This cover closes a servo's gear room, fixes the servo to its frame and holds the upper ends of the shafts; 30,000 a year. From the centre of its lower joint, 40.5 x 20.2 mm, x toward the motor end, the frame face lies 3.0 mm up, with four 4.5 mm bushes on 48.5 x 10 mm; a 10 x 3 mm bearing sits at x = -10.25 from 11.5 mm up, loaded sideways by 66 N; 2 mm pins end at 12.9 mm (x = 0.75) and 12.6 mm (x = 10.35); and four 2 mm tapping screws rise 6 mm at x = ±17.7, y = ±7.55. Below the bearing turns a wheel 17.0 mm across, with a lug 2.4 mm wide, reaching 7 mm from the axis between 7.8 and 10.3 mm up, which points to -x at neutral and must be stopped 90° each way against 0.52 N m, while an arm's hub turns from 15.9 mm up. Gear 3, on the pin at x = 0.75, is 15.0 mm across from 8.1 to 11.1 mm up, with a dish 9.4 mm wide and 1.2 mm deep in its top; gear 2, on the other pin, has a 15.6 mm wheel from 0.4 to 2.4 mm up and a pinion that ends at 11.1 mm. A lip on the gear deck, 38.06 x 17.76 mm and 1 mm high, enters the joint and locates the cover, and a label of 9.4 x 14.8 mm lies in the roof at x = 12.3.

Bearing, pins and joint must line up, so one moulding core forms all their seats. The material is PA6-GF30 with walls of about 1.2 mm.

The bearing pocket is 9.98 mm, a 0.02 mm press on the outer ring, and its shoulder touches that ring only. The pin seats are 2.01 mm, so the cover pushes on by hand. Above the short pin about 0.5 mm of roof remains under the label recess, a thin spot.

At the stops the lug pushes with about 0.52 N m / 6.15 mm = 85 N. Each post is a 1.4 mm wall tied to the side of the cover, with a buttress at its free edge that reaches 3.7 mm back from the struck face.

The ears are 2.5 mm thick. Their bush holes open to the ends through 2.8 mm slots, and a sloping rib stiffens each ear. Screw pilots of 1.7 mm stand in corner bosses. The collar round the shaft ends at 15.6 mm, 0.3 mm below the turning hub.

The part in CadQuery (millimetres):

```python
"""Top cover. z = 0 is the underside of the whole servo; the cover's lower joint lies at z = 25.7."""

import math
import cadquery as cq

LENGTH, WIDTH, HEIGHT = 40.5, 20.2, 39.6
CORNER_R = 1.5
UPPER_SEAM = 25.7
DRAFT = 1.0
SCREW_X, SCREW_Y = 17.7, 7.55  # case screws
SCREW_D = 2.0
SCREW_PILOT = 1.7
SCREW_SPOTS = [(i * SCREW_X, j * SCREW_Y) for i in (-1, 1) for j in (-1, 1)]
PIN_CENTRES, OUTPUT_CENTRES = 9.6, 11
# module, pressure angle, pinion, wheel, centres, shift, backlash
STAGES = [(0.3, 20, 14, 50, PIN_CENTRES, 0.3, 0.045), (0.35, 25, 12, 43, PIN_CENTRES, 0.2, 0.035),
          (0.5, 25, 10, 28, PIN_CENTRES, 0.2, 0.045), (0.6, 25, 10, 26, OUTPUT_CENTRES, 0.2, 0.04)]
OUTPUT_X = -10.25
CENTRE_X = OUTPUT_X + OUTPUT_CENTRES
MOTOR_X = CENTRE_X + PIN_CENTRES
WHEEL_Z = [(24.3, 25.8), (26.1, 28.1), (33.8, 36.8), (28.5, 33.5)]  # faces of each stage's wheel
END_PLAY = 0.25
DISH_DEPTH = 1.2
PIN_D = 2
CENTRE_PIN_L = 16
SHORT_PIN_L = 10
SHORT_PIN_Z = 28.3
COVER_SEAT = PIN_D + 0.01
PIN_BOSS_R, LEAD_IN = 2.2, 0.3
UPPER_BEARING, UPPER_BEARING_Z = (6, 10, 3), 37.2  # MR106: bore, outside, width
POCKET_PRESS = 0.02
DECK_Z = 22.6
COVER_WALL = 1.2
ROOF = [(-LENGTH / 2, 38.3), (OUTPUT_X, 38.5), (LENGTH / 2, 36.7)]  # its arch
PLATEAU_Z, PLATEAU_R = HEIGHT - 0.1, 9.3
CROWN = [(-1.8, PLATEAU_Z), (2.5, PLATEAU_Z + 0.03), (LENGTH / 2, 38.1)]  # arch of the spine
PAD_CROWN = [(5.5, HEIGHT), (12.3, 39.35), (LENGTH / 2, 38.5)]  # the label pad stands a step above it
BOSS_R, BOSS_Z, COLLAR_R, COLLAR_Z = 6.7, 41.0, 5.2, 41.3
SPINE = [(OUTPUT_X + 4.5, 8.3), (0.3, 5.8), (4.7, 5.8), (7.5, 6.9)]  # half of its outline
SPINE_NOTCH_XS, SPINE_NOTCH_W, SPINE_NOTCH_Y = (1.0, 4.0), 1.3, 4.0
PAD_X0, PAD_X1, PAD_W, PAD_BOW, PAD_SLOPE = 6.6, 19.0, 16.6, 1.8, 14
LABEL_X = 12.3
LABEL_L = 9.4
LABEL_W = 14.8
LABEL_BOW = 1.7
LABEL_Z, LABEL_TILT = 38.9, 4.3
EAR_Z, EAR_T, EAR_SPAN, EAR_W = 28.7, 2.5, 55.4, 19
MOUNT_X, MOUNT_Y, MOUNT_D, MOUNT_SLOT = 48.5, 10, 4.5, 2.8  # standard servo mounting pattern
RIB_T, RIB_H, RIB_TIP_H, RIB_END = 1.4, 2.7, 0.8, 27
END_STEP_X, END_STEP = 18.4, 0.1  # the end walls stand back under the ears
CEILING_Z, DISH_Z = UPPER_BEARING_Z, WHEEL_Z[2][1] - DISH_DEPTH
SCREW_BOSS_R = SCREW_D
LUG_W = 2.4
STOP_R, STOP_T, BUTTRESS_L, BUTTRESS_T = 5.3, 1.4, 3.7, 1.2
SPLINE_D = 5.9


def level(z):
    return cq.Workplane("XY", origin=(0, 0, z))


def involute(angle):
    return math.tan(angle) - angle


def wheel_shift(stage):
    """The profile shift at which a stage's wheel meshes at its centres."""
    module, pressure_angle, pinion, wheel, centres, shift, _ = stage
    pressure, teeth = math.radians(pressure_angle), pinion + wheel
    working = math.acos(module * teeth / 2 * math.cos(pressure) / centres)
    return (involute(working) - involute(pressure)) * teeth / 2 / math.tan(pressure) - shift


def tip_radius(module, teeth, shift):
    return module * (teeth / 2 + 1 + shift)


def wheel_room(number):
    """Radius that a stage's wheel needs to turn freely."""
    stage = STAGES[number]
    return tip_radius(stage[0], stage[3], wheel_shift(stage)) + 0.25


def cone(x, y, z, bottom_r, top_r, height):
    """An upright cone, its foot centred on (x, y, z)."""
    return cq.Solid.makeCone(bottom_r, top_r, height, cq.Vector(x, y, z), cq.Vector(0, 0, 1))


def pin_hole(d, depth):
    """A seat or bore for a gear pin, with its lead-in; it rises from z = 0."""
    return (
        cq.Workplane("XZ")
        .polyline([(0, 0), (d / 2 + LEAD_IN, 0), (d / 2, LEAD_IN), (d / 2, depth), (0, depth)])
        .close()
        .revolve(360, (0, 0, 0), (0, 1, 0))
    )


def rounded_rectangle(length, width, r):
    return cq.Sketch().rect(length, width).vertices().fillet(r).reset()


def bowed_outline(x0, x1, width, bow, back_r, front_r):
    """A rectangle whose +x end is bowed."""
    return (
        cq.Sketch()
        .segment((x0, width / 2), (x0, -width / 2))
        .segment((x0, -width / 2), (x1 - bow, -width / 2))
        .arc((x1 - bow, -width / 2), (x1, 0), (x1 - bow, width / 2))
        .close()
        .assemble()
        .reset()
        .vertices(">X")
        .fillet(front_r)
        .reset()
        .vertices("<X")
        .fillet(back_r)
        .reset()
    )


def label_outline(margin=0.0):
    return bowed_outline(-LABEL_L / 2 - margin, LABEL_L / 2 + margin, LABEL_W + 2 * margin, LABEL_BOW, 0.6 + margin, 1.6 + margin)


def under_arch(arch, drop=0.0):
    """All that lies between the upper seam and an arch along the case; level before the arch begins."""
    start, middle, end = [(x, z - drop) for x, z in arch]
    return (
        cq.Workplane("XZ")
        .moveTo(*start)
        .threePointArc(middle, end)
        .lineTo(end[0], UPPER_SEAM)
        .lineTo(-LENGTH, UPPER_SEAM)
        .lineTo(-LENGTH, start[1])
        .close()
        .extrude(WIDTH, both=True)
    )


def cover_skin():
    """The top cover's outside as one solid."""
    foot = ROOF[-1][1] - 0.2
    spread = (HEIGHT - 0.3 - foot) * math.tan(math.radians(PAD_SLOPE))

    shell = (
        level(EAR_Z)
        .placeSketch(rounded_rectangle(LENGTH, WIDTH, CORNER_R))
        .extrude(HEIGHT - EAR_Z, taper=0.7)
        .intersect(under_arch(ROOF))
        .faces(">Z")
        .edges()
        .fillet(0.45)
    )

    pad = (
        level(foot)
        .placeSketch(bowed_outline(PAD_X0 - spread, PAD_X1 + spread - 0.2, PAD_W + 2 * spread, PAD_BOW, 1.6, 2.2))
        .extrude(HEIGHT + 0.5 - foot, taper=PAD_SLOPE)
        .intersect(under_arch(PAD_CROWN))
        .faces(">Z")
        .edges()
        .fillet(0.25)
    )

    flank = [*SPINE, (PAD_X0 + 2, SPINE[-1][1])]
    spine = (
        level(foot + 1)
        .polyline([(x, -y) for x, y in flank] + flank[::-1])
        .close()
        .extrude(HEIGHT - 0.5 - foot, taper=8)
        .intersect(under_arch(CROWN))
    )
    notch_h = HEIGHT + 0.5 - foot
    flare = 2 * notch_h * math.tan(math.radians(3))
    notch = (
        level(foot)
        .slot2D(4, SPINE_NOTCH_W - 0.2, 90)
        .workplane(offset=notch_h)
        .slot2D(4 + flare, SPINE_NOTCH_W - 0.2 + flare, 90)
        .loft()
    )
    for x in SPINE_NOTCH_XS:
        for j in (-1, 1):
            spine = spine.cut(notch.translate((x, j * (SPINE_NOTCH_Y + 2), 0)))

    boss = (
        cq.Workplane("XZ", origin=(OUTPUT_X, 0, 0))
        .polyline([(0, foot + 1), (PLATEAU_R + 0.4, foot + 1), (PLATEAU_R, PLATEAU_Z), (BOSS_R + 0.3, PLATEAU_Z), (BOSS_R, BOSS_Z),
                   (COLLAR_R + 0.1, BOSS_Z), (COLLAR_R, COLLAR_Z), (0, COLLAR_Z)])
        .close()
        .revolve(360, (0, 0, 0), (0, 1, 0))
        .edges("%CIRCLE")
        .filter(lambda e: abs(e.radius() - BOSS_R) < 0.01)
        .fillet(0.35)
    )

    ears = (
        level(EAR_Z)
        .placeSketch(rounded_rectangle(EAR_SPAN, EAR_W, CORNER_R))
        .extrude(EAR_T)
        .cut(level(EAR_Z).rarray(MOUNT_X, MOUNT_Y, 2, 2).circle(MOUNT_D / 2).extrude(EAR_T))
        .cut(level(EAR_Z).rarray(EAR_SPAN, MOUNT_Y, 2, 2).rect(EAR_SPAN - MOUNT_X, MOUNT_SLOT).extrude(EAR_T))
        .edges("|Z")
        .filter(lambda e: abs(abs(abs(e.Center().y) - MOUNT_Y / 2) - MOUNT_SLOT / 2) < 0.01)
        .fillet(0.4)
        .faces(">Z")
        .edges()
        .fillet(0.2)
    )

    ear_top = EAR_Z + EAR_T
    slope = [(LENGTH / 2 - 0.2, ear_top + RIB_H), (RIB_END, ear_top + RIB_TIP_H), (RIB_END, ear_top)]
    ribs = (
        level(ear_top)
        .rect(2 * RIB_END, RIB_T)
        .extrude(RIB_H + 1, taper=DRAFT)
        .intersect(
            cq.Workplane("XZ")
            .polyline(slope[::-1] + [(-x, z) for x, z in slope])
            .close()
            .extrude(RIB_T, both=True)
        )
    )

    skin = (
        level(UPPER_SEAM)
        .placeSketch(rounded_rectangle(LENGTH - 2 * END_STEP, WIDTH - 2 * END_STEP, CORNER_R - END_STEP))
        .extrude(EAR_Z - UPPER_SEAM)
        .union(level(UPPER_SEAM).rect(2 * END_STEP_X, WIDTH).extrude(EAR_Z - UPPER_SEAM))
        .faces("<Z")
        .edges()
        .chamfer(0.08)
    )
    for feature in (shell, ears, ribs, boss, spine, pad):
        skin = skin.union(feature)
    return skin.cut(cq.Workplane(LABEL_PLACE).placeSketch(label_outline(0.15)).extrude(1))


def stop_outline(margin=0.0):
    """A stop and its buttress, on the +y side."""
    x, y = OUTPUT_X + LUG_W / 2 + 0.02, STOP_R
    return [
        (x - margin, y - margin),
        (x + BUTTRESS_L + margin, y - margin),
        (x + BUTTRESS_L + margin, y + BUTTRESS_T + margin),
        (x + STOP_T + margin, y + BUTTRESS_T + margin),
        (x + STOP_T + margin, WIDTH / 2 + margin),
        (x - margin, WIDTH / 2 + margin),
    ]


def cover_room():
    """The gear room under the top cover, with its bosses and stops standing in it"""
    _, outside, width = UPPER_BEARING
    seat_top, pocket_r, core_z = UPPER_BEARING_Z + width, outside / 2 + COVER_WALL, PLATEAU_Z - COVER_WALL
    seats = [(CENTRE_X, DISH_Z + END_PLAY, DECK_Z + CENTRE_PIN_L), (MOTOR_X, WHEEL_Z[2][1] + END_PLAY, SHORT_PIN_Z + SHORT_PIN_L)]  # x, mouth, the pin's end
    room = (
        level(UPPER_SEAM)
        .placeSketch(rounded_rectangle(LENGTH - 2 * COVER_WALL, WIDTH - 2 * COVER_WALL, 0.6))
        .extrude(HEIGHT - UPPER_SEAM, taper=0.7)
        .intersect(under_arch(ROOF, COVER_WALL))
    )

    # ceiling over gear 3, and the hollows under the label pad and round the bearing
    room = (
        room
        .union(level(WHEEL_Z[2][0]).center(CENTRE_X, 0).circle(wheel_room(2)).extrude(CEILING_Z - WHEEL_Z[2][0]))
        .union(
            level(35)
            .placeSketch(bowed_outline(PAD_X0 + 1, PAD_X1 - 1.2, PAD_W - 2, PAD_BOW, 1, 1.5))
            .extrude(LABEL_Z - 1.4 - 35, taper=3)
        )
        .union(cq.Workplane(obj=cone(OUTPUT_X, 0, 36, PLATEAU_R - 1, PLATEAU_R - 1.2, core_z - 36)))
        .cut(cq.Workplane(obj=cone(OUTPUT_X, 0, UPPER_BEARING_Z, pocket_r, pocket_r + 0.1, 2)))
    )

    # screw bosses, relieved for the output wheel; pin bosses, the centre one reaching into the dish of gear 3; the two buttressed stops
    for x, y in SCREW_SPOTS:
        room = room.cut(cq.Workplane(obj=cone(x, y, UPPER_SEAM, SCREW_BOSS_R, SCREW_BOSS_R + 0.13, HEIGHT - UPPER_SEAM)))
    room = room.cut(
        level(UPPER_SEAM).rarray(2 * SCREW_X + 2, 2 * SCREW_Y + 2, 2, 2).rect(2, 2).extrude(HEIGHT - UPPER_SEAM)
    )
    wheel_top = WHEEL_Z[3][1] + 0.4
    room = room.union(
        cq.Workplane(obj=cone(OUTPUT_X, 0, UPPER_SEAM, wheel_room(3) + 0.04, wheel_room(3) - 0.04, wheel_top - UPPER_SEAM))
    )
    for x, mouth, _ in seats:
        room = room.cut(cq.Workplane(obj=cone(x, 0, mouth, PIN_BOSS_R, PIN_BOSS_R + 0.2, 2)))
    stop = (
        level(wheel_top)
        .polyline(stop_outline())
        .close()
        .workplane(offset=5)
        .polyline(stop_outline(5 * math.tan(math.radians(0.6))))
        .close()
        .loft()
    )
    room = room.cut(stop).cut(stop.mirror("XZ"))

    # bearing pocket with its lead-in; the shoulder touches the outer ring only
    mouth, r = UPPER_BEARING_Z, (outside - POCKET_PRESS) / 2
    room = room.union(
        cq.Workplane("XZ", origin=(OUTPUT_X, 0, 0))
        .polyline([(0, mouth - 0.1), (r + 0.25, mouth - 0.1), (r + 0.25, mouth), (r, mouth + 0.3), (r, seat_top), (r - 0.5, seat_top), (r - 0.6, seat_top + 0.1),
                   (SPLINE_D / 2 + 0.3, seat_top + 0.1), (SPLINE_D / 2 + 0.3, COLLAR_Z), (0, COLLAR_Z)])
        .close()
        .revolve(360, (0, 0, 0), (0, 1, 0))
    )

    # pin seats and screw pilots, each with a lead-in
    for x, mouth, end in seats:
        room = room.union(pin_hole(COVER_SEAT, end + 0.15 - mouth).translate((x, 0, mouth)))
    for x, y in SCREW_SPOTS:
        roof = ROOF[0 if x < 0 else -1][1]
        room = (
            room
            .union(cq.Workplane(obj=cone(x, y, UPPER_SEAM, SCREW_PILOT / 2, SCREW_PILOT / 2 - 0.1, roof - 1 - UPPER_SEAM)))
            .union(cq.Workplane(obj=cone(x, y, UPPER_SEAM, SCREW_D / 2 + 0.05, SCREW_PILOT / 2 - 0.05, 0.4)))
        )
    return room


TILT = math.radians(LABEL_TILT)
LABEL_PLACE = cq.Plane(
    origin=(LABEL_X, 0, LABEL_Z),
    xDir=(math.cos(TILT), 0, -math.sin(TILT)),
    normal=(math.sin(TILT), 0, math.cos(TILT)),
)

result = cover_skin().cut(cover_room())
```
